Needed: a deck to carry the control tower of a small tracked carrier above its chassis. 400 a year.

Datum: the tower's front legs, x rearward; widths from the machine's middle; depths from the deck's top.
- Chassis side plates: 8 mm thick, inner faces at ±155, tops 4 mm down, level back to x = 175.
- Tower legs: 20 mm tube at ±230. The front pair stands on the deck. The rear pair passes through it at x = 209, leaning back 18 degrees.
- Bulkhead: 8 mm plate, rising through at x = 165. It is 310 mm wide up to the deck's top and 458 mm above, where it rests on the deck.
- A pump fills x = -10 to 140 at deck height and goes in from the rear. Hoses, 14 mm thick, pass down at up to ±132. They wear a spiral guard where they pass plate edges.
- The tracks run 96 mm down.

Load: about 550 N up or down at each side of the tower, with shaking. Rain and mud.

The tower's legs stand 67 mm outside the side plates, so the deck has to work as two brackets. It is one piece of 4 mm S235, laser cut and folded, 560 mm wide and 275 mm long. A flange 50 mm deep runs along both sides and the outer parts of the front. It stiffens the overhang and still clears the tracks by 46 mm.

The middle is cut out 280 mm wide, from the rear edge forward. The pump can slide in, and the outermost hoses at ±132 pass with 1 mm each side. That is for the bare hose, which would rub on the cut edge as the machine shakes, so the spiral guard must lie there and take the wear. But the guard is about 2 mm thick and brings the hose out to ±141, 1 mm past the edge. The cut must be 290 mm wide, which gives the guard 4 mm each side and leaves 10 mm of deck inside each side plate. A strip 18 mm wide in front of the pump keeps the two halves together, so they are cut, folded and placed as one part.

Slots locate the neighbours for welding: 8.4 mm wide for the bulkhead, and 29 x 20.6 mm for the rear legs, longer than the tube because it leans. The leaning tube takes up only 22 mm of that length, so these slots set the legs sideways, and a jig must set them fore and aft. The corners of the flanges are relieved for folding.

The part in CadQuery (millimetres):

```python
"""Deck. Drawn on its back, from its rear edge forward."""

import cadquery as cq

SIDES = (-1, 1)


def x_at(a, b, z):
    return a[0] + (b[0] - a[0]) * (z - a[1]) / (b[1] - a[1])


PLATE = 8
FRAME_IN = 155
FRAME_TOP = 358
FRAME_OUT = FRAME_IN + PLATE
DECK_X, DECK_Y, DECK_T, DECK_H, DECK_BRIDGE = (874, 1131), 280, 4, 50, 18
DECK_TOP = FRAME_TOP + DECK_T
BULKHEAD_X = 1055
BULKHEAD_PLAY = 0.4
HOOP_Y = 230
HOOP_D = 20
HOOP = [(890, DECK_TOP), (890, 710), (975, 1018), (1211, 1018), (1211, 710), (1097, DECK_TOP - 10)]


def tray(length, half, height, t, r):
    """A pan on z = 0 from x = 0, open there, with flanges at its sides and far end; its corners are relieved."""
    low = (False, True, False)
    relief = r + t + 1

    sides = (
        cq.Workplane("XY")
        .box(length - relief, 2 * half, height, centered=low)
        .edges("|X and <Z")
        .fillet(r + t)
    )
    sides_inside = (
        cq.Workplane("XY", origin=(0, 0, t))
        .box(length - relief, 2 * (half - t), height - t, centered=low)
        .edges("|X and <Z")
        .fillet(r)
    )

    end = (
        cq.Workplane("XY", origin=(length / 2, 0, 0))
        .box(length / 2, 2 * (half - relief), height, centered=low)
        .edges("|Y and <Z and >X")
        .fillet(r + t)
    )
    end_inside = (
        cq.Workplane("XY", origin=(length / 2, 0, t))
        .box(length / 2 - t, 2 * (half - relief), height - t, centered=low)
        .edges("|Y and <Z and >X")
        .fillet(r)
    )
    return sides.cut(sides_inside).union(end.cut(end_inside))


length = DECK_X[1] - DECK_X[0]
deck = tray(length, DECK_Y, DECK_H, DECK_T, 5)

# the side plates and hoses pass here
deck = deck.cut(cq.Workplane("XY", origin=(length, 0, 0)).box(24, 2 * FRAME_OUT + 2, 3 * DECK_H))

# joins the halves in front of the pump
bridge = (
    cq.Workplane("XY")
    .box(length + DECK_BRIDGE, 2 * FRAME_IN + PLATE, DECK_T, centered=(False, True, False))
    .edges("|Z")
    .fillet(4)
)
deck = deck.union(bridge)

# round the pump
pump = (
    cq.Workplane("XY")
    .box(2 * length, 280, DECK_T, centered=(True, True, False))
    .edges("|Z")
    .fillet(20)
)
# locates the bulkhead
bulkhead = (
    cq.Workplane("XY")
    .center(DECK_X[1] - BULKHEAD_X, 0)
    .rect(PLATE + BULKHEAD_PLAY, 2 * FRAME_IN + BULKHEAD_PLAY)
    .extrude(DECK_T)
)
hoop = (
    cq.Workplane("XY")
    .pushPoints([(DECK_X[1] - x_at(*HOOP[-2:], DECK_TOP - 4), side * HOOP_Y) for side in SIDES])
    .slot2D(HOOP_D + 9, HOOP_D + 0.6)
    .extrude(DECK_T)
)
deck = deck.cut(pump).cut(bulkhead).cut(hoop)

result = deck
```
